- A rod that couples two equal levers in a small robot arm. The same piece works in three places, so 300 are needed a year.
- Each end takes the outer ring of a 4 × 11 × 4 mm ball bearing; the two centres are 143 mm apart.
- The bearings' faces are flush with the rod's, and a lever stands 0.5 mm off on one side.
- Pull or push of up to 230 N, reversing, with the levers swinging through about 110°.
- Room: 9 mm round each pin's centre, and 5.5 mm to each side of the line between them.
- In one place the rod runs through a slot 6 mm wide.
- Dry indoor use. Play at the ends shows directly at the robot's tool.

Pushing is the harder case for a slim rod. A bar 8 × 4 mm buckles at about π² × 70,000 × 42.7 / 143² = 1,440 N, six times the load, so nothing heavier is needed.

The thickness follows the bearings: at 4 mm they are held over nearly their full width, and the rod keeps 1 mm a side in the 6 mm slot.

The eyes have a 7.5 mm radius. That leaves 2 mm of wall round each bearing, where 230 N gives 14 MPa. Fillets of 5 mm lead from eye to bar.

I laser-cut the outline from 5052 sheet, then ream both seats to 10.99 mm in one jig. The jig sets the 143 mm spacing, and the 0.01 mm press leaves no play outside the bearings. Both faces have 0.3 mm lead-ins, so a bearing can enter from either side and the three places need no left or right version.

The part in CadQuery (millimetres):

```python
"""Link rod."""

import cadquery as cq

LINK = 143  # upper arm, forearm and all three rods
BEARING_PRESS = 0.01
LEAD = 0.3  # lead-in chamfers
ROD_T, ROD_W, ROD_EYE = 4, 8, 7.5
ROD_BEARING = (4, 11, 4)
ROD_SEAT = ROD_BEARING[1] - BEARING_PRESS


def rims(shape, d):
    """The round edges of this diameter."""
    return shape.edges("%CIRCLE").filter(lambda edge: abs(2 * edge.radius() - d) < 0.005)


eyes = cq.Workplane("XY").pushPoints([(0, 0), (LINK, 0)]).circle(ROD_EYE).extrude(ROD_T)

rod = (
    cq.Workplane("XY")
    .box(LINK, ROD_W, ROD_T, centered=(False, True, False))
    .union(eyes)
    .edges("|Z")
    .filter(lambda edge: abs(abs(edge.Center().y) - ROD_W / 2) < 0.01)
    .fillet(5)
)
rod = (
    rod.faces(">Z")
    .workplane(origin=(0, 0, 0))
    .pushPoints([(0, 0), (LINK, 0)])
    .hole(ROD_SEAT)
)
rod = rims(rod, ROD_SEAT).chamfer(LEAD)

result = rod
```
